Service crews read a gearbox's type and rating from this plate for as long as the unit lasts, in dusty halls with some splashing and on a wall that gets hot. It lies on a flat painted field of 100 x 50 mm and is held by two drive pins, 2.5 mm in diameter with 4.4 mm heads, placed 52 mm apart on the field's long centre line. 4,000 plates are used a year.

Heat and oil would loosen or fade a paper label, so the plate is metal. Aluminium 5052-H32 does not rust when splashed, and 0.5 mm is enough for a plate that lies flat on a wall and carries no load.

It measures 60 x 35 mm. That leaves 47.6 mm between the pins' heads for the text and fits well inside the flat field. The holes are 2.8 mm, so the pins enter without forcing the plate, and their heads still cover the edge by 0.8 mm all round. Each hole keeps 2.6 mm of metal to the plate's end.

The blank is laser cut, which needs no press tool. Corners of 3 mm radius and a tumble afterwards leave nothing sharp for the hands that wipe it.

The model, in CadQuery:

```python
"""Nameplate."""

import cadquery as cq

PLATE_L = 60
PLATE_H = 35
PLATE_T = 0.5
PLATE_R = 3
PIN_PITCH = 52
PLATE_HOLE = 2.8

plate = (
    cq.Workplane("XY")
    .box(PLATE_L, PLATE_H, PLATE_T, centered=(True, True, False))
    .edges("|Z")
    .fillet(PLATE_R)
    .faces(">Z")
    .workplane(origin=(0, 0, PLATE_T))
    .pushPoints([(-PIN_PITCH / 2, 0), (PIN_PITCH / 2, 0)])
    .hole(PLATE_HOLE)
)

result = plate
```
